Design the mount for a small servo motor that drives a robot's wrist by belt; it must slide 2 mm either way along the belt to tension it. Distances run from the driven pulley's axis. The motor's axis is nominally at 88.5 mm. The motor is 40 mm square, with a 30 mm pilot 3 mm high and four 3.4 mm holes on a 46 mm circle, and gives 0.96 N m at peak on a pulley of 10.5 mm pitch radius. The mount lies on the floor of a pocket in the fork, from 64.5 to 117 mm and 62 mm wide. The motor hangs through a window in that floor, 43 mm wide. M3 threads stand at 77.5 and 101.5 mm, 26 mm to each side. The motor pulley's hub begins 7.25 mm above the floor. The maker builds 300 robots a year, with one such drive in each.

Between floor and pulley there are only 7.25 mm. A flat plate of 3 mm fits: it is as thick as the motor's pilot is high, so nothing but the shaft stands up under the pulley, and the screw heads lie to the side of it. In S235 that still gives M3 six turns of thread, and the motor's screws come from its own side. The plate is cut by laser, tapped in a jig and zinc plated.

It is 60.5 mm wide, so the pocket guides it with 0.75 mm to each side, and it rests on a strip almost 9 mm wide beside the window. Along the belt it is 41 mm long and has room to move. Four slots of 7.4 x 3.4 mm give the 2 mm either way. A 30.3 mm hole locates the motor. The belt's peak pull, 0.96 / 0.0105 = 91 N, is held by the friction of four screws.

The part in FreeCAD (millimetres):

```python
"""Bend motor plate."""

import math
import FreeCAD as App
import Part
from FreeCAD import Vector

CLEAR = {2.5: 2.9, 3: 3.4, 4: 4.5, 5: 5.5, 6: 6.6, 8: 9}
Z = Vector(0, 0, 1)

SERVO_100_PILOT = 30
SERVO_100_CIRCLE = 46
SERVO_100_SCREW = 3
J5_MOTOR_X = 88.5
J5_PLATE = 3
J5_POCKET_HALF = 31


def polar(r, angle):
    return Vector(r * math.cos(math.radians(angle)), r * math.sin(math.radians(angle)), 0)


def ring(circle, count, start=0, centre=Vector(0, 0, 0)):
    """Points on a bolt circle."""
    return [centre + polar(circle / 2, start + 360 * k / count) for k in range(count)]


def about(middle, span):
    return middle - span / 2, middle + span / 2


def rect(us, vs, thickness, r):
    box = Part.makeBox(us[1] - us[0], vs[1] - vs[0], thickness, Vector(us[0], vs[0], 0))
    corners = [e for e in box.Edges if abs(e.CenterOfMass.z - thickness / 2) < 1e-6]
    return box.makeFillet(r, corners)


def slot(length, width, thickness, centre):
    r = width / 2
    h = length / 2 - r
    a, b = centre + Vector(-h, -r, 0), centre + Vector(h, -r, 0)
    c, d = centre + Vector(h, r, 0), centre + Vector(-h, r, 0)
    outline = Part.Wire([
        Part.LineSegment(a, b).toShape(),
        Part.Arc(b, centre + Vector(h + r, 0, 0), c).toShape(),
        Part.LineSegment(c, d).toShape(),
        Part.Arc(d, centre + Vector(-h - r, 0, 0), a).toShape(),
    ])
    return Part.Face(outline).extrude(Z * thickness)


J5_MOTOR = Vector(J5_MOTOR_X, 0, 0)
J5_PLATE_POINTS = [Vector(x, y, 0) for x in about(J5_MOTOR_X + 1, 24) for y in about(0, 52)]


def bend_motor_plate():
    plate = rect(about(J5_MOTOR_X, 41), about(0, 2 * J5_POCKET_HALF - 1.5), J5_PLATE, 4.5)
    pilot = Part.makeCylinder((SERVO_100_PILOT + 0.3) / 2, J5_PLATE, J5_MOTOR)
    slots = [slot(CLEAR[3] + 4, CLEAR[3], J5_PLATE, p) for p in J5_PLATE_POINTS]
    # motor screws. Threads are plain, at their major diameter.
    screws = [Part.makeCylinder(SERVO_100_SCREW / 2, J5_PLATE, p) for p in ring(SERVO_100_CIRCLE, 4, 45, J5_MOTOR)]
    return plate.cut([pilot, *slots, *screws])


result = bend_motor_plate()
Part.show(result)
```
